- Passes torque from a motor pinion to the next gear in small robot drives.
- It turns on a fixed 2 mm steel pin, between a case floor at 1.8 mm and a cover at 12.7 mm (heights from the case's outside).
- Driven by an acetal pinion: module 0.5, 10 teeth, shift +0.4, at 13.75 mm centre distance, from 2.1 to 4.9 mm. Ratio 4.5 to 1.
- Drives an acetal gear: module 0.6, 42 teeth, shift −0.35, at 16.2 mm centre distance, from 5 to 8 mm. Ratio 3.5 to 1.
- The cover takes thrust on a collar 3.4 mm across, with a 0.5 mm deep groove round it.
- Worst torque 45 mN m; up to 1,450 rpm.
- Closed case, 400,000 a year.

Both neighbours are acetal, so this gear is nylon: unlike plastics wear less on each other. It is moulded in one piece, which keeps the two sets of teeth in line and needs no joint to carry the torque.

The ratios give 45 teeth of module 0.5 and 12 of module 0.6. Shifts of −0.4 and +0.35 match the mating gears; the second also thickens the roots of the small pinion. Its tooth force is 45/3.6 = 12.5 N. With a form factor of 0.3, that gives 12.5/(3 × 0.6 × 0.3) = 23 MPa.

A 5.6 mm hub carries on from the pinion toward the cover. The gear is thus guided over 10.6 mm of pin and hardly tilts, with 0.15 mm of play at each end. The bore is 2.12 mm.

The gate sits on the hub's end, outside the thrust collar, where its scar runs over the groove.

The model, in FreeCAD:

```python
"""First gear."""

from math import acos, cos, degrees, radians, sin, tan

import FreeCAD as App
import Part
from FreeCAD import Vector


def polar(r, angle):
    return Vector(r * cos(radians(angle)), r * sin(radians(angle)), 0)


DRAFT = 0.6
CASE_WALL = 1.8
END_PLAY = 0.15
FIRST_WHEEL = (0.5, 45, -0.4)
FIRST_PINION = (0.6, 12, 0.35)
LAYER_A = (2.2, 4.6)
LAYER_B = (5, 8)
CASE_H = 12.7
GEAR_PIN_D = 2


def path(*steps):
    """A closed outline: a point is reached by a line, a pair (through, to) by an arc."""
    edges, here = [], steps[0]
    for step in (*steps[1:], steps[0]):
        arc = isinstance(step, tuple)
        to = step[1] if arc else step
        if here.distanceToPoint(to) > 1e-6:
            curve = Part.Arc(here, step[0], to) if arc else Part.LineSegment(here, to)
            edges.append(curve.toShape())
            here = to
    return Part.Face(Part.Wire(edges))


def teeth(gear):
    """Involute teeth of 20 degrees, with a backlash of 0.16 module to the pair; one tooth points along +x."""
    module, count, shift = gear
    pitch, pressure = module * count / 2, radians(20)
    base, root, tip = pitch * cos(pressure), pitch - module * (1.25 - shift), pitch + module * (0.95 + shift)
    involute = lambda a: tan(a) - a
    half = lambda r: degrees((radians(90) + 2 * shift * tan(pressure) - 0.08) / count + involute(pressure) - involute(acos(base / r)))
    low = max(base, root)
    mid, steps = (low + tip) / 2, []
    for a in (360 * k / count for k in range(count)):
        steps += [polar(root, a - half(low)), polar(low, a - half(low)), (polar(mid, a - half(mid)), polar(tip, a - half(tip))),
                  polar(tip, a + half(tip)), (polar(mid, a + half(mid)), polar(low, a + half(low))), polar(root, a + half(low))]
    return path(*steps)


def pad(face, z0, z1):
    """Drawn at its root z0."""
    return face.translated(Vector(0, 0, z0)).extrude(Vector(0, 0, z1 - z0))


def hole(d, z0, z1, lead):
    """Plain hole from z0, with a lead-in chamfer there."""
    mouth = Part.makeCone(d / 2 + lead, d / 2, lead, Vector(0, 0, z0))
    return mouth.fuse(Part.makeCylinder(d / 2, z1 - z0 - lead, Vector(0, 0, z0 + lead)))


LAST_PIN = GEAR_PIN_D + 0.12  # a gear's bore on its pin

bottom, top = CASE_WALL + END_PLAY, CASE_H - END_PLAY
shoulder = LAYER_B[1] + 0.2

wheel = pad(teeth(FIRST_WHEEL), *LAYER_A)
pinion = pad(teeth(FIRST_PINION), LAYER_A[1], shoulder)
foot = Part.makeCylinder(4.6 / 2, LAYER_A[0] - bottom, Vector(0, 0, bottom))
neck = Part.makeCone(5.6 / 2, 5.6 / 2 - (top - shoulder) * tan(radians(DRAFT)), top - shoulder, Vector(0, 0, shoulder))

gear = wheel.multiFuse([pinion, foot, neck]).removeSplitter()
gear = gear.cut(hole(LAST_PIN, bottom, CASE_H, lead=0.2)).removeSplitter()

result = gear
Part.show(result)
```
